- Task: show from outside how far a hidden stem has moved.
- Datum: the stem's axis; x points outward through a slot in the tube round it.
- Stem: an M3 thread runs across it from x = 8 to 4.5 mm, with a plain mouth from 8 to 9 mm. At x = 4.5 mm the thread opens into a bore that holds a rod; nothing may project into it.
- The slot is 10 mm wide, in a tube of 50.8 mm outside diameter.
- The stem moves 33.4 mm along its axis. The rings and the cylinder at the tube's ends reach out to x = 39 mm, so the tip must be seen well beyond that, up to x = 85 mm.
- It is fitted by hand, from outside, once the tube is in place.
- Air side, indoors, up to 100,000 cycles; 400 a year.

It carries no load but its own weight and a careless knock, so a bent 304 wire is enough. A diameter of 3 mm takes the M3 thread directly and leaves 3.5 mm on each side in the slot.

The thread is 4 mm long, from x = 4.7 to 8.7 mm. It stops 0.2 mm short of the rod's bore, and its run-out lies in the stem's plain mouth. No thread shows outside, where it would weaken the wire at the point of bending. Threadlocker holds the wire in the stem; only hand-tight, it would work loose under the jolts of the strokes.

The wire runs straight to x = 55 mm, 16 mm past the rings and the cylinder. There it is cranked 9 mm sideways and runs on to x = 78 mm. The crank is a handle: fingers turn the wire into the stem with it, clear of everything round the tube. Both bends have a 3 mm centre-line radius.

CAD program (CadQuery, mm):

```python
"""Indicator wire. Shows the stroke; its thread lies wholly inside the stem"""

import cadquery as cq

ROD_PILOT_D = 9
WIRE_D = 3
WIRE_REACH = 58
WIRE_JOG = 9
WIRE_END = 78
WIRE_BEND_R = 3
WIRE_START = ROD_PILOT_D / 2 + 0.2

path = (
    cq.Workplane("XY")
    .moveTo(WIRE_START, 0)
    .lineTo(WIRE_REACH - WIRE_BEND_R, 0)
    .tangentArcPoint((WIRE_BEND_R, WIRE_BEND_R))
    .lineTo(WIRE_REACH, WIRE_JOG - WIRE_BEND_R)
    .tangentArcPoint((WIRE_BEND_R, WIRE_BEND_R))
    .lineTo(WIRE_END, WIRE_JOG)
)

wire = (
    cq.Workplane("YZ")
    .workplane(offset=WIRE_START)
    .circle(WIRE_D / 2)
    .sweep(path)
)

result = wire
```
